Please do the left half of the link between a gimbal's pan and roll motors. Datum: centre of the ball round the camera, where the roll and tilt axes cross, x aft, y up, z left. The right half meets it at z = 0; two 2 mm dowels stand in that half at (3.3, 49.5) and (58.5, -3.7), and its M2 thread is at (52, 18.7).

The pan motor's face is at y = 52, axis x = 7, with M2 threads at x = 0 and 14, z = 4. The roll motor's back is at x = 56, axis y = 0, with threads at y = ±7, z = 4. A loom 3.6 x 2.5 runs hidden between the motors. Its plug, 9 wide and 5.5 high, goes in from behind at y = 1.5.

A round cover over the roll motor, 29.4 inside, has a slot 14.4 wide that we should fill. Its end lies on the link's back at x = 61, and its four countersunk M2 screws go through the link into the motor. The camera's yoke, a bar along z at y ±7 and x = 38 to 43, must be stopped at 45° of roll. Load 8 N; 500 a year.

The loom has to be laid in, not threaded, so the link is split down its middle and each half carries half of the cable way. Milled 6061 gives true motor faces and an open channel in one piece.

Seen from the side it is an L, 5 thick, with a bend of radius 30 that the loom follows easily. The half is 7 wide, which together with its partner fits the cover's slot. The channel is 2.6 wide and 2.1 deep, leaving 1.2 of metal on each side.

A window behind the roll motor lets the plug in once the link stands against the motor. The cover then shuts the window, and its screws, which pass through plain holes of 2.4 in the link, hold both. Beside the motor a foot fills the cover's slot right to its open end: its underside runs level, 14.8 above the axis, to x = 43.8, where a bevel over the first 3 would leave a gap up to 2 high. The foot ends in a nose 16.9 above the roll axis, just where the yoke's top meets the nose's edge at 45°. The corner under the nose has a radius of 0.75, which ends at x = 43.05 and so clears the yoke. The right half's designer is asked to run that half's foot on to x = 43.8 with the same radius, or its side of the slot stays open there.

The dowel holes are 0.02 over size, which leaves 0.012 to 0.018 of play on an m6 dowel, and one countersunk screw closes the halves. But the dowels stand 76.7 apart, and at ±0.02 on each half's spacing the two can differ by 0.04, so with two round holes some pairs wouldn't slide together. The hole at (58.5, -3.7) is therefore a slot 2.02 wide and 2.2 long that points at the other dowel.

CAD program (FreeCAD, mm):

```python
"""Pan arm left."""

import FreeCAD as App
import Part
from FreeCAD import Vector
from math import atan2, cos, degrees, radians, sin, sqrt

PAN_Y = -62
BALL_Y = -69
DRUM_GAP = 0.8
AXIS_MOTOR_H = 13
AXIS_SCREWS = (8, 14)
LINK_W, LINK_T, LINK_END, LINK_FOOT, LINK_WAY = 14, 5, 11, 14.8, 2.6    # pan arm and yoke
PAN_FACE = 52
ROLL_FACE = 43
LOOM_WINDOW = (-1.5, 4.4)
LOOM_WINDOW_W = 9.4
ARM_BEND_R, ARM_WAY_DEPTH, ARM_SCREW = 30, 2.1, (52, 18.7)
DOWEL_D = 2
DOWEL_ALONG = -3.7
DOWEL_PLAY = 0.02
DOWEL_SLOT = 2.2                    # length of the slot for the second dowel
ROLL_STOP = 45
PAN_OFFSET = PAN_Y - BALL_Y
ROLL_BACK = ROLL_FACE + AXIS_MOTOR_H
M2_CLEAR = 2.4
M2_SINK = 4.5
DOWEL_FREE = DOWEL_D + DOWEL_PLAY


def sunk_holes(spots, down, depth):
    """Countersunk M2 clearance holes that go down from a plane."""
    r, clear = M2_SINK / 2, M2_CLEAR / 2
    return [Part.makeCone(r, clear, r - clear, spot, down).fuse(Part.makeCylinder(clear, depth, spot, down))
            for spot in spots]


WAY_MOUTH = (-1.5, 9)               # the cable way opens toward each motor over this length, from its axis
LINK_ROOT_R = 2.1
NOSE_ROOT_R = 0.75                  # ends short of the yoke
WAY_R = 1.25
ARM_MID_Y, ARM_MID_Z = ROLL_BACK + LINK_T / 2, PAN_FACE - LINK_T / 2
ARM_DOWELS = [(PAN_OFFSET + DOWEL_ALONG, ARM_MID_Z), (ARM_MID_Y, DOWEL_ALONG)]
ROLL_NOSE_Y, ROLL_NOSE_Z = 39.5, LINK_W / 2 * (1 + sin(radians(ROLL_STOP))) / cos(radians(ROLL_STOP))


def bend(r):
    """A quarter arc about the centre of the arm's bend, from its top to its back."""
    centre = Vector(ROLL_BACK + LINK_T - ARM_BEND_R, PAN_FACE - ARM_BEND_R, 0)
    s = r * sqrt(0.5)
    return Part.Arc(centre + Vector(0, r, 0), centre + Vector(s, s, 0), centre + Vector(r, 0, 0)).toShape()


def bent_bar(outer_r, inner_r, back_end, front_end, height):
    """A bar round the arm's bend; the points of each end run on from one arc to the other."""
    outer, inner = bend(outer_r), bend(inner_r)
    back = Part.makePolygon([outer.Vertexes[1].Point] + [Vector(x, y, 0) for x, y in back_end] + [inner.Vertexes[1].Point])
    front = Part.makePolygon([inner.Vertexes[0].Point] + [Vector(x, y, 0) for x, y in front_end] + [outer.Vertexes[0].Point])
    wire = Part.Wire([outer] + back.Edges + [inner] + front.Edges)
    return Part.Face(wire).extrude(Vector(0, 0, height))


def round_corner(shape, x, y, r):
    """Fillet the upright edge nearest to (x, y)."""
    upright = [e for e in shape.Edges if e.BoundBox.ZLength > 1]
    edge = min(upright, key=lambda e: (e.CenterOfMass.x - x) ** 2 + (e.CenterOfMass.y - y) ** 2)
    return shape.makeFillet(r, [edge])


def arm_body(height):
    """The pan arm from the side, about the ball's centre: x runs aft and y up."""
    back, under, front, toe = ROLL_BACK + LINK_T, PAN_FACE - LINK_T, PAN_OFFSET - LINK_END, ROLL_FACE + DRUM_GAP
    bar = bent_bar(ARM_BEND_R, ARM_BEND_R - LINK_T,
                   [(back, -LINK_END), (ROLL_BACK, -LINK_END)],
                   [(front, under), (front, PAN_FACE)], height)
    points = [(toe, LINK_FOOT), (ARM_MID_Y, LINK_FOOT), (ARM_MID_Y - 1, LINK_FOOT + 11),
              (ROLL_NOSE_Y, ROLL_NOSE_Z + 3), (ROLL_NOSE_Y, ROLL_NOSE_Z), (toe, ROLL_NOSE_Z), (toe, LINK_FOOT)]
    foot = Part.Face(Part.makePolygon([Vector(x, y, 0) for x, y in points]))     # this foot closes the cover's slot, and its nose stops the yoke
    body = bar.fuse(foot.extrude(Vector(0, 0, height))).removeSplitter()
    body = round_corner(body, toe, ROLL_NOSE_Z, NOSE_ROOT_R)
    body = round_corner(body, ROLL_BACK, LINK_FOOT, LINK_ROOT_R)
    return round_corner(body, ROLL_BACK, LINK_FOOT + 10, 3)


def arm_way():
    """The cable way, with its mouths; the loom's window takes in the corners of the lower mouth."""
    mid_r, w = ARM_BEND_R - LINK_T / 2, LINK_WAY / 2
    x0, x1 = PAN_OFFSET + WAY_MOUTH[0], PAN_OFFSET + WAY_MOUTH[1]
    y0, y1 = WAY_MOUTH
    low, right = ARM_MID_Z - w, ARM_MID_Y + w
    way = bent_bar(mid_r + w, mid_r - w,
                   [(right, y0), (right - 2 * LINK_T, y0), (right - 2 * LINK_T, y1), (ARM_MID_Y - w, y1)],
                   [(x0, low), (x0, low + 2 * LINK_T), (x1, low + 2 * LINK_T), (x1, ARM_MID_Z + w)],
                   ARM_WAY_DEPTH)
    return round_corner(way, x0, low, WAY_R)


def dowel_slot(height):
    """For the second dowel; it points at the first, and takes up the difference between the two halves' spacings."""
    (x, y), (u, v) = ARM_DOWELS
    r = DOWEL_FREE / 2
    d = DOWEL_SLOT / 2 - r
    wire = Part.Wire([
        Part.LineSegment(Vector(-d, -r, 0), Vector(d, -r, 0)).toShape(),
        Part.Arc(Vector(d, -r, 0), Vector(d + r, 0, 0), Vector(d, r, 0)).toShape(),
        Part.LineSegment(Vector(d, r, 0), Vector(-d, r, 0)).toShape(),
        Part.Arc(Vector(-d, r, 0), Vector(-d - r, 0, 0), Vector(-d, -r, 0)).toShape(),
    ])
    slot = Part.Face(wire).extrude(Vector(0, 0, height))
    slot.Placement = App.Placement(Vector(u, v, 0), App.Rotation(Vector(0, 0, 1), degrees(atan2(y - v, x - u))))
    return slot


def loom_window(x, y):
    """Across a link's end, for the loom's plug; the spot is on a motor's axis, in the middle of the link."""
    return Part.makeBox(2 * LINK_T, LOOM_WINDOW[1] - LOOM_WINDOW[0], LOOM_WINDOW_W / 2,
                        Vector(x - LINK_T, y + LOOM_WINDOW[0], 0))


half, across, along = LINK_W / 2, AXIS_SCREWS[0] / 2, AXIS_SCREWS[1] / 2
holes = sunk_holes([Vector(PAN_OFFSET + s, PAN_FACE - LINK_T, across) for s in (-along, along)], Vector(0, 1, 0), LINK_T)
holes += sunk_holes([Vector(ARM_SCREW[0], ARM_SCREW[1], half)], Vector(0, 0, -1), half)
holes += [Part.makeCylinder(M2_CLEAR / 2, LINK_T, Vector(ROLL_BACK, s, across), Vector(1, 0, 0)) for s in (-along, along)]
holes.append(Part.makeCylinder(DOWEL_FREE / 2, half, Vector(ARM_DOWELS[0][0], ARM_DOWELS[0][1], 0)))
holes.append(dowel_slot(half))

arm = arm_body(half)
arm = arm.cut(arm_way())
arm = arm.cut(loom_window(ARM_MID_Y, 0))
for hole in holes:
    arm = arm.cut(hole)

result = arm.removeSplitter()
Part.show(result)
```
